Hand-wound slides position the nozzles of a dispenser, four to a machine and 240 a year, and each needs a frame. Two 7.95 mm rods, 99.95 long with M3 threads in their ends, run 24 mm apart, 14 mm above the mounting face. Between them lies an M6 screw with a 4.4 mm journal at one end and its full 6 mm at the knob's end. The block on the rods is 28 mm long and needs 60 mm of travel; it reaches from 6.5 to 23 mm above the mounting face. Two slides bolt to a bar with M4 screws, 12 and 44 mm from the middle, away from the knob, in pairs 11 apart. The other two sit on such a block, on M3 threads in an 11 mm square. A fault twists the frame with 35 N m.

Both mountings go into one frame, so the shop makes a single part. It is a U milled from 6061-T6 flat bar, 112 x 38 x 22, with a 6 mm floor and 6 mm ends 100 apart. That leaves the 28 mm block over 70 mm of travel.

The floor has four M4 threads for the bar and four countersunk M3 holes for the block. At 22 high, the frame stays 1 mm below the block's face, so whatever the block carries passes over it.

Each rod's screw hole is 3.4 mm for M3, so the rods take their spacing from the block before the screws are tightened. The screw's bores are 4.5 and 6.1 mm.

Taken by the floor alone, 35 N m on a 38 x 6 section gives 35,000 / (0.30 x 38 x 6²) = 85 MPa of shear. Two countersunk holes split the width into strips of 10.1, 4.3 and 10.1 mm. If the outer two took it all, each twisting by itself, they would see 17,500 / (0.237 x 10.1 x 6²) = 203 MPa, and 6061-T6 yields in shear at about 276 / √3 = 160 MPa. So the floor may yield beside the holes, but it does not give way: fully yielded, each outer strip carries 160 x 6² x (3 x 10.1 - 6) / 6 = 23,300 N mm, the two together 47 N m. After such a fault, check that the block still runs freely.

CAD program (OpenSCAD, mm):

```openscad
// Slide frame. The rods find their spacing from the block before their screws are tightened.

$fn = 96;
eps = 0.01;

BOTH = [-1, 1];
CLEARANCE = [[3, 3.4], [4, 4.5], [5, 5.5], [6, 6.6], [8, 9]];
CAP_HEAD = [[3, 5.5], [4, 7], [5, 8.5], [6, 10], [8, 13]];  // ISO 4762
SUNK_HEAD = 2.24;  // ISO 10642, in diameters
SLIDE_L = 112;
SLIDE_W = 38;
SLIDE_H = 22;
SLIDE_WALL = 6;
SLIDE_AXIS = 14;
SLIDE_GAP = SLIDE_L - 2 * SLIDE_WALL;
SLIDE_ROD_Y = 12;
SLIDE_MOUNTS = [for (x = [-44, -12], j = BOTH) [x, j * 5.5]];  // on the half away from the knob
NUT_HOLES = [for (i = BOTH, j = BOTH) [i * 5.5, j * 5.5]];
SCREW_D = 6;
SCREW_JOURNAL = 4.5;

// The cutters go down from z = 0.
module hole(d, depth) {
    translate([0, 0, -depth])
        cylinder(h = depth + eps, d = d);
}

// A hole with a chamfered mouth.
module bore(d, depth, lead) {
    hole(d, depth);
    translate([0, 0, -lead - eps])
        cylinder(h = lead + 2 * eps, r1 = d / 2 - eps, r2 = d / 2 + lead + eps);
}

module countersunk(d, depth) {
    clearance = lookup(d, CLEARANCE);
    bore(clearance, depth, (SUNK_HEAD * d - clearance) / 2);
}

module counterbored(d, depth) {
    hole(lookup(d, CLEARANCE), depth);
    hole(lookup(d, CAP_HEAD) + 1.5, d + 0.5);
}

module frame() {
    difference() {
        translate([-SLIDE_L / 2, -SLIDE_W / 2, 0])
            cube([SLIDE_L, SLIDE_W, SLIDE_H]);

        translate([0, 0, SLIDE_WALL]) {
            translate([-SLIDE_GAP / 2, -SLIDE_W / 2 - eps, 0])
                cube([SLIDE_GAP, SLIDE_W + 2 * eps, SLIDE_H]);
            for (p = SLIDE_MOUNTS)
                translate(p) hole(4, SLIDE_WALL + eps);
            for (p = NUT_HOLES)
                translate(p) countersunk(3, SLIDE_WALL + eps);
        }

        for (i = BOTH)
            translate([i * SLIDE_L / 2, 0, SLIDE_AXIS]) {
                for (j = BOTH)
                    translate([0, j * SLIDE_ROD_Y, 0])
                        rotate([0, i * 90, 0])
                            counterbored(3, SLIDE_WALL + eps);
                rotate([0, i * 90, 0])
                    bore(i < 0 ? SCREW_JOURNAL : SCREW_D + 0.1, SLIDE_WALL + eps, 0.3);
            }
    }
}

frame();
```
